Design the bladed rotor of a turbomolecular pump, running at 36,000 rpm, anticlockwise seen from the inlet. Heights are from its seat on the shaft.

- Nitrogen: 1,000 l/s at the inlet, behind a screen that costs part of the flow. Backing pressure 0.5 mbar.
- Shaft: steel head below the seat, 43 mm across, with an 18 mm bore 5.5 mm deep, chamfered 1.2 mm, and four M6 threads on 30 mm. The rotor must stay centred when 60 K warmer and come off for service.
- A bearing column, 68 mm across, rises inside to -8.6 mm.
- Casing: 207 mm bore from -68 mm; screen at 62.5 mm.
- Split stator discs reach between the rows: 26.8 to 36.8 mm (bore 88), 9.4 to 15.4 and -8 to -2 (bore 98), -20 to -16.3 and three more, each 12 mm lower (bore 122.4).
- Inrushing air lifts the rotor 0.4 mm.
- Balancing weights go in from above.
- 400 a year.

Between 88 and 204 mm the first row has 266 cm². At 11.8 l/s per cm², 3,140 l/s of nitrogen arrive, so about a third must be kept. The tips run at 2π x 600 x 0.102 = 385 m/s.

I estimate peak stresses of 280 MPa, still to be tested. 6061-T6 yields at about 276 MPa, so the rotor is 7075-T6, turned and five-axis milled in one piece.

Eight rows fit between the stators, with 1.2 mm to the nearest faces. The top row has 20 steep blades, 60° at the root and 40° at the tip, for flow. The last four have 44 flat, overlapping blades each, for compression. Blades thin to 60 % at the tip, which lightens the pull on their roots.

The hub is a bell of 74 mm bore, 3 mm clear of the column. An 18.012 mm spigot sits inside the steel head; 60 K of warming adds 18 x 11e-6 x 60 = 0.012 mm of grip. An M8 thread in the centre pushes the rotor off. Eight M4 threads in the top take balancing weights.

The model, in CadQuery:

```python
"""Rotor. Heights here are from the pump's floor, 268 mm below the rotor's seat on the shaft."""

from math import asin, cos, radians, sin
import cadquery as cq

PITCH = {4: 0.7, 8: 1.25}
CLEAR = {6: 6.6}
CORE = {4: 3.3, 8: 6.8}
BREAK = 0.3


class Row:
    def __init__(self, h, root, n, steep, flat, t, fillet=0):
        self.h, self.root, self.n = h, root, n
        self.steep, self.flat, self.t, self.fillet = steep, flat, t, fillet


ROTOR_TOP, TIP_R = 324, 102
GAP = 1.2
TAPER = 0.6
ROWS = [Row(18, 44, 20, 60, 40, 2, 3),
        Row(9, 49, 28, 48, 28, 1.5, 3), Row(9, 52, 28, 44, 24, 1.5, 3), Row(5.5, 68, 40, 34, 22, 1.4, 2),
        *[Row(5.5, 75, 44, 26, 20, 1.4, 1.5)] * 4]  # these overlap, for compression
WAISTS, WAIST_FILLET = [42.5, 47.5, 47.5, 60, 60, 60, 60], 1  # hub radius between the rows
CUP_R, BALANCE_R = 25, 35
HUB_Z, HUB_TOP, BELL_R = 268, 288, 37
SPIGOT_R, SPIGOT_H, SPIGOT_LEAD, SPIGOT_FIT = 9, 5, 0.5, 0.006  # the rotor's spigot sits inside the steel shaft, so it stays tight at speed and heat tightens it
ROOF_Z, POCKET_R = HUB_Z - SPIGOT_H, 23  # a pocket round the spigot takes the shaft's head
BELL_FILLET, POCKET_FILLET, SPIGOT_FILLET = 4, 1.5, 1  # in the corners under the hub's web
UPPER_VANES, MIDDLE_VANES = Row(10, 47, 24, 46, 24, 1.2), Row(6, 52, 36, 42, 23, 1.2)
SHEET_T = 0.61
SPACER_H = 11.4
RIMS = [UPPER_VANES.h] + [MIDDLE_VANES.h] * 2 + [SHEET_T] * 4
SPACER_Z = [ROTOR_TOP - ROWS[0].h - GAP - sum(RIMS[:k]) - k * SPACER_H for k in range(len(RIMS))]
STATOR_Z = [z - rim for z, rim in zip(SPACER_Z, RIMS)]
ROW_Z = [ROTOR_TOP] + [z - GAP for z in STATOR_Z]
FILLET_PULL = 4 * 0.7 / (3 * (1 + 0.7))  # how far the blade fillets' handles reach towards the corner


def above(z):
    return cq.Workplane("XY", origin=(0, 0, z))


def circle_of(r, n, start=0):
    return [(r * cos(radians(start + 360 * k / n)), r * sin(radians(start + 360 * k / n))) for k in range(n)]


# face, points, d, depth, kind
CENTRE = [(0, 0)]
BALANCE_TAPS = (above(ROTOR_TOP), circle_of(BALANCE_R, 8, -8), 4, 6, "tapped")
HUB_HOLES = (above(HUB_TOP), circle_of(15, 4), CLEAR[6], HUB_TOP - HUB_Z, "plain")
FORCING_TAP = (above(HUB_TOP), CENTRE, 8, HUB_TOP - ROOF_Z, "tapped")  # pushes the rotor off, and vents the spigot's seat
HEAD_POCKET = [(POCKET_R, ROOF_Z), (POCKET_R, HUB_Z), (SPIGOT_R + SPIGOT_FIT, HUB_Z), (SPIGOT_R + SPIGOT_FIT, ROOF_Z + SPIGOT_LEAD), (SPIGOT_R - BREAK, ROOF_Z)]


def rotor_profile():
    """The bell-shaped hub."""
    outside = []
    for z, row, over, under in zip(ROW_Z, ROWS, [None] + WAISTS, WAISTS + [None]):
        outside += [p for p in ((over, z), (row.root, z), (row.root, z - row.h), (under, z - row.h)) if p[0]]
    return outside + [(BELL_R, outside[-1][1]), (BELL_R, ROOF_Z), *HEAD_POCKET, (0, ROOF_Z),
                      (0, HUB_TOP), (CUP_R - 2, HUB_TOP), (CUP_R, HUB_TOP + 2), (CUP_R, ROTOR_TOP)]


def drill(body, *patterns):
    for face, points, d, depth, kind in patterns:
        body = body.cut(face.pushPoints(points).circle(d / 2).extrude(-depth))
        if kind == "tapped":
            body = body.cut(face.pushPoints(points).circle(CORE[d] / 2).extrude(-depth - 3 * PITCH[d]))
    return body


def blade(row):
    """A twisted blade along x, hanging from z = 0. Rotor blades lead with their upper edge."""
    def flank(lead, side):
        """One side of the upper or lower edge: its foot in the hub, the fillet's two handles and end, and its tip."""
        y0, y1 = [(lead * row.h * cos(radians(a)) + side * t) / sin(radians(a)) / 2 for a, t in ((row.steep, row.t), (row.flat, TAPER * row.t))]
        r = row.root - 0.1
        angle = asin(y0 / r)
        foot_angle = angle + side * row.fillet / sin(radians(row.steep)) / row.root
        corner, tip = cq.Vector(r * cos(angle), y0), cq.Vector(TIP_R + 0.5, y1)
        foot = cq.Vector(r * cos(foot_angle), r * sin(foot_angle))
        end = corner + (tip - corner).normalized() * row.fillet
        return [foot, foot + (corner - foot) * FILLET_PULL, end + (corner - end) * FILLET_PULL, end, tip]

    wires = []
    for z, lead in ((-row.h, -1), (0, 1)):
        back, front = flank(lead, -1), flank(lead, 1)
        wires.append(
            above(z)
            .polyline([back[3], back[4], front[4], front[3]])
            .bezier(front[2::-1], includeCurrent=True)
            .lineTo(back[0].x, back[0].y)
            .bezier(back[1:4], includeCurrent=True)
            .close()
            .val()
        )
    envelope = cq.Workplane("XY").cylinder(4 * row.h, TIP_R).rotate((0, 0, 0), (0, 0, 1), 180)
    return cq.Workplane(obj=cq.Solid.makeLoft(wires, True)).intersect(envelope).val()


shapes = {row: blade(row) for row in ROWS}
blades = [shapes[row].moved(cq.Location((0, 0, z), (0, 0, 1), 360 * k / row.n))
          for z, row in zip(ROW_Z, ROWS) for k in range(row.n)]

profile = rotor_profile()
hub = cq.Sketch().polygon(profile + profile[:1])
for r, z, radius in ((BELL_R, ROOF_Z, BELL_FILLET), (POCKET_R, HUB_Z, POCKET_FILLET), (SPIGOT_R, HUB_Z, SPIGOT_FILLET)):
    hub = hub.reset().vertices(cq.selectors.NearestToPointSelector((r, z, 0))).fillet(radius)
hub = hub.reset().vertices().filter(lambda corner: round(corner.X, 6) in WAISTS).fillet(WAIST_FILLET).reset()

rotor = cq.Workplane("XZ").placeSketch(hub).revolve(360, (0, 0, 0), (0, 1, 0))
rotor = drill(rotor, BALANCE_TAPS, HUB_HOLES, FORCING_TAP)
result = rotor.union(cq.Workplane("XY").newObject(blades))
```
